- Holds three charging contacts in the front sill of a robot and insulates them from each other.
- Datum: foremost point of the sill's outer face, at the middle contact; x forward.
- Sill: 3 mm ABS, 250 mm outside radius in plan, 72 mm high, with a slot for each contact. No screws may show in it.
- Contacts: brass, round-ended, 42 mm wide, 9 high, 10 deep, at heights 0 and ±18; front faces at x 0. In the back of each are two M3 threads 26 mm apart, and between them a 7 mm stud, 7.5 mm long, that takes the cable terminal metal to metal.
- Dock fingers press each contact with 10 N; 24 V, 5 A.
- 60 a year.

The contacts have to sit flush in a curved sill, stay apart electrically and be fixed from behind. An insulating block bonded inside the sill does all three. Sintered PA12 gives the curved front and the deep pockets without a tool.

The block is 60 mm wide and 56 high, within the sill's height. Its front follows the sill's inner face less a 0.1 mm glue line, so the whole face between the pockets is bonded and nothing shows outside.

Each pocket is 42.6 x 9.6 mm, 0.3 mm clear all round, and its floor lies 10 mm behind the sill's foremost point, which brings the contact flush. Between pockets 8.4 mm of nylon remains, plenty at 24 V. The floor is 4 mm thick and takes a finger's 10 N directly.

Two 3.4 mm holes in each floor pass the M3 screws. A 7.6 mm hole lets the stud through, so it stands 3.5 mm out behind and the terminal is clamped on brass, not on plastic that creeps.

The model, in OpenSCAD:

```openscad
// Contact block. x points forward and z up; the origin lies on the floor at the robot's middle, so the brief's datum is at x 220, y 0, z 274.

$fn = 96;
eps = 0.01;

HALF_LENGTH = 220;
END_R = 250;
END_X = END_R - HALF_LENGTH;
COVER_T = 3;
BOND = 0.1;
CONTACT_L = 42;
CONTACT_H = 9;
CONTACT_T = 10;
CONTACT_PITCH = 26;
CONTACT_X = HALF_LENGTH - CONTACT_T;  // floor of the pockets: it sets the contacts flush with the sill
CONTACT_Z = [256, 274, 292];
STUD_D = 7;
CLEARANCE = 3.4;  // M3

back = CONTACT_X;
back_t = 4;
half_w = 30;
z0 = CONTACT_Z[0] - 10;
z1 = CONTACT_Z[2] + 10;

// The rounded end of the plan, inset from it.
module column(inset, z0, z1) {
    translate([-END_X, 0, z0])
        cylinder(r = END_R - inset, h = z1 - z0, $fn = 720);
}

module slot_overall(length, height) {
    hull()
        for (way = [-1, 1])
            translate([way * (length - height) / 2, 0])
                circle(d = height);
}

// A hole along x through the back wall.
module hole(y, z, d) {
    translate([back - back_t - eps, y, z])
        rotate([0, 90, 0])
            cylinder(d = d, h = back_t + 2 * eps);
}

difference() {
    intersection() {
        translate([back - back_t, -half_w, z0])
            cube([HALF_LENGTH - back + back_t, 2 * half_w, z1 - z0]);
        column(COVER_T + BOND, z0 - 1, z1 + 1);
    }
    for (z = CONTACT_Z) {
        translate([back, 0, z])
            rotate([90, 0, 90])
                linear_extrude(CONTACT_T)
                    slot_overall(CONTACT_L + 0.6, CONTACT_H + 0.6);
        for (way = [-1, 1])
            hole(way * CONTACT_PITCH / 2, z, CLEARANCE);
        hole(0, z, STUD_D + 0.6);
    }
}
```
